Design the outer shell of the plug-in contact housing on the back of a 480 V motor starter. Measure sideways and up from the middle jaw, and outward from the back plate, in mm.

Three U-shaped jaws stand at −103, 0 and 103. Their blades are 27 high, 13.7 apart at the throat and 28.2 across the flared tips. They enter from behind, float 2 upward, and must not pull out: unplugging drags each with 120 / 3 = 40 N. The outer face of each jaw's root lies 16.75 out.

Two earthed M4 screws at ±51.5, 33.5 up, hold the shell to the back plate. A base closes it from behind with two 4.2 mm thread-cutting screws at ±51.5, 10.5 up; its barriers reach 31 out. The bus bars begin 52.5 out.

Bare phases need 25.4 through air and 50.8 over surfaces. We build 20,000 a year.

Live jaws share this shell, so it is BMC, a glass-filled thermoset that resists tracking, compression moulded. Walls are 3 mm with 1.5° of draft.

Each jaw comes out through two slots, 29 mm high for a 27 mm blade, which gives the 2 mm of float. The slots run from 6.4 to 17 mm either side of the jaw's centre. The flared tips therefore pass from behind, and the 12.8 mm bridge left between the slots fits through the 13.7 mm throat. Ribs under the bridge end 0.2 mm from the jaw's root and take the 40 N.

Between two phases 103 − 2 × 17 = 69 mm of face remains, more than the 50.8 mm asked. Wells sink the seats of the earthed screws 31 mm below the face.

At 35 mm deep the face stays 17.5 mm short of the bars, and its inner face clears the base's barriers by 1 mm.

The model, in CadQuery:

```python
"""Stab cap."""

import math

import cadquery as cq

WALL = 2.5
DECK = 3
DRAFT = 1
ROOT_R = DECK / 2
RIB_R = 1
PLAY = 0.2
CLEAR = {2.9: 3.2, 3: 3.4, 4: 4.5, 4.2: 4.8, 5: 5.5}
PILOT = {2.2: 1.7, 2.9: 2.6, 4.2: 3.8}  # in thermosets and glass-filled plastics 0.9 d at the mouth, and 0.85 d at the bottom
STAB_PITCH = 103
STABS = [(k * STAB_PITCH, 0) for k in (-1, 0, 1)]
CAP_DEPTH, CAP_WALL, CAP_DRAFT, CAP_EDGE_R = 35, 3, 1.5, 2
CAP_HALF, CAP_TOP_HALF, CAP_TOP, CAP_SHOULDER, CAP_BOTTOM = 134.5, 101, 72, 25, -21.5
CAP_NOTCH, CAP_NOTCH_TOP = (24.5, 79), -4.5
WELLS = [(s * STAB_PITCH / 2, 33.5) for s in (-1, 1)]
WELL_MOUTH, WELL_FOOT, WELL_FLOOR = 22, 14, 4
CAP_SCREWS = [(s * STAB_PITCH / 2, 10.5) for s in (-1, 1)]
CAP_RECESS, CAP_RIB, CAP_INSERT, CAP_INSERT_LINE = 8, (32, 6.5, 2.5), (45.5, 57.5), 0.5
CAP_SCREW_SEAT, CAP_BOSS_D, CAP_KEEPER_YS = 10, 13, (-8, 10)
CAP_RIBS = [(s * x, y) for s in (-1, 1) for x, y in ((77, 43), (25.5, 65.5))]
EJECTORS = [(s * x, y) for s in (-1, 1) for x, y in ((103, 57), (127, 21.5), (67.5, 19), (35.5, 19))]
CAP_MARKS = {6.8: EJECTORS, 5.3: [(s * 85.5, -16.3) for s in (-1, 1)], 14.5: [(-STAB_PITCH, 41)]}  # left by the mould's pins: diameter, then places
BLADE_H, BLADE_T, JAW_FLOAT = 27, 1.5, 2
JAW_ROOT = (13, 16)


def both_sides(half):
    """The right half of a profile, followed by its mirror image."""
    return [*half, *[(-p[0], *p[1:]) for p in reversed(half)]]


def outline(corners):
    """A polygon; a third number at a corner is its radius."""
    face = cq.Face.makeFromWires(cq.Wire.makePolygon([cq.Vector(*c[:2]) for c in corners], close=True))
    for corner in corners:
        if len(corner) > 2 and corner[2]:
            point = cq.Vector(*corner[:2])
            nearest = min(face.Vertices(), key=lambda v: (v.Center() - point).Length)
            face = face.fillet2D(corner[2], [nearest])
    return cq.Workplane(obj=face.outerWire()).toPending()


def turned(profile, places):
    """A profile of radii and heights, revolved about z at each place."""
    solid = outline(profile).revolve(360, (0, 0, 0), (0, 1, 0)).rotate((0, 0, 0), (1, 0, 0), 90).val()
    return cq.Workplane().pushPoints(places).eachpoint(lambda loc: solid.moved(loc))


def level(z):
    return cq.Workplane("XY", origin=(0, 0, z))


def stab_outline():
    return outline(both_sides([
        (CAP_NOTCH[0], CAP_BOTTOM, 6), (CAP_NOTCH[0], CAP_NOTCH_TOP, 4), (CAP_NOTCH[1], CAP_NOTCH_TOP, 4), (CAP_NOTCH[1], CAP_BOTTOM, 6),
        (CAP_HALF, CAP_BOTTOM, 6), (CAP_HALF, CAP_SHOULDER, 6), (CAP_TOP_HALF, CAP_TOP, 6),
    ]))


inner, low, high = CAP_DEPTH - CAP_WALL, -BLADE_H / 2, BLADE_H / 2 + JAW_FLOAT
mouth, foot, slot = WELL_MOUTH / 2, WELL_FOOT / 2, 17
bridge = 6.4  # narrow enough for the jaw's throat to pass
bridge_end = high + 1.5
boss_end = CAP_SCREW_SEAT + CAP_WALL

cap = stab_outline().extrude(CAP_DEPTH, taper=CAP_DRAFT).faces(">Z").edges().fillet(CAP_EDGE_R)
cap = cap.cut(stab_outline().offset2D(-CAP_WALL).extrude(inner, taper=CAP_DRAFT))

# Screw wells, and the bosses for the base's screws
boss_tip = CAP_BOSS_D / 2 - (inner - boss_end) * math.tan(math.radians(3))
cap = (
    cap.union(turned([(0, 0), (foot + 2, 0), (mouth + WALL, inner), (0, inner)], WELLS))
    .union(turned([(0, boss_end), (boss_tip, boss_end), (CAP_BOSS_D / 2, inner), (0, inner)], CAP_SCREWS))
    .edges().filter(lambda e: abs(e.Center().z - inner) < 0.01)
    .fillet(ROOT_R)
)
cap = cap.cut(turned([
    (0, 0), (CLEAR[4] / 2 + 0.1, 0), (CLEAR[4] / 2, WELL_FLOOR), (foot, WELL_FLOOR, 1), (mouth, CAP_DEPTH, 2.4),
    (mouth + 2.5, CAP_DEPTH), (mouth + 2.5, CAP_DEPTH + 1), (0, CAP_DEPTH + 1),
], WELLS))
cap = cap.cut(turned([
    (0, boss_end), (PILOT[4.2] / 2, boss_end), (PILOT[4.2] / 2 - 0.15, CAP_DEPTH - CAP_RECESS), (3.5, CAP_DEPTH - CAP_RECESS),
    (4.5, CAP_DEPTH, 2), (7, CAP_DEPTH), (7, CAP_DEPTH + 1), (0, CAP_DEPTH + 1),
], CAP_SCREWS))


# Pockets: two slots beside a sunk bridge, whose keeper ribs trap the jaw
def bridge_root(edge):
    """The bridges' ends and the ribs' flanks."""
    middle = edge.Center()
    if edge.geomType() != "LINE" or not any(abs(middle.x - x) < 1 for x, _ in STABS):
        return False
    on_bridge = abs(middle.z - (inner - CAP_WALL)) < 0.01 and middle.y < high
    at_end = abs(middle.z - inner) < 0.01 and abs(middle.y - bridge_end) < 0.01
    return on_bridge or at_end


bridge_start = CAP_BOTTOM + CAP_WALL
cap = cap.union(
    level(inner)
    .pushPoints([(x, (bridge_start + bridge_end) / 2) for x, _ in STABS])
    .rect(2 * bridge, bridge_end - bridge_start)
    .extrude(-CAP_WALL, taper=DRAFT)
)
cap = cap.union(
    level(inner - CAP_WALL)
    .pushPoints([(x, y) for x, _ in STABS for y in CAP_KEEPER_YS])
    .rect(2 * bridge - 1, CAP_WALL)
    .extrude(JAW_ROOT[1] + BLADE_T / 2 + PLAY - (inner - CAP_WALL), taper=DRAFT)
)
cap = cap.edges().filter(bridge_root).fillet(RIB_R)
cap = cap.cut(level(inner).pushPoints([(x, -0.75) for x, _ in STABS]).rect(2 * bridge + 1, BLADE_H - 1.5).extrude(CAP_WALL))
for x, _ in STABS:
    for s in (-1, 1):
        corners = [(bridge, low, 0), (slot, low, 1.5), (slot, high, 1.5), (8.5, high, 0), (bridge, high - 1.7, 0)]
        cap = cap.cut(outline([(x + s * u, v, r) for u, v, r in corners]).extrude(CAP_WALL).translate((0, 0, inner)))

# Ribs, the line round the mould's insert, and ejector marks
outer_plate, inner_plate = [
    outline([
        (inset - CAP_INSERT[0], CAP_INSERT[1] + inset, 6 - inset), (CAP_INSERT[0] - inset, CAP_INSERT[1] + inset, 6 - inset),
        (CAP_INSERT[0] - inset, 2 * CAP_TOP + inset), (inset - CAP_INSERT[0], 2 * CAP_TOP + inset),
    ]).extrude(0.2).translate((0, 0, CAP_DEPTH - 0.2))
    for inset in (0, CAP_INSERT_LINE)
]
cap = cap.cut(outer_plate.cut(inner_plate))
cap = (
    cap.union(level(CAP_DEPTH).pushPoints(CAP_RIBS).slot2D(*CAP_RIB[:2]).extrude(CAP_RIB[2], taper=38))
    .faces(">Z").edges().fillet(1)
)
for d, places in CAP_MARKS.items():
    cap = cap.cut(level(CAP_DEPTH).pushPoints(places).circle(d / 2).extrude(-0.3))

result = cap
```
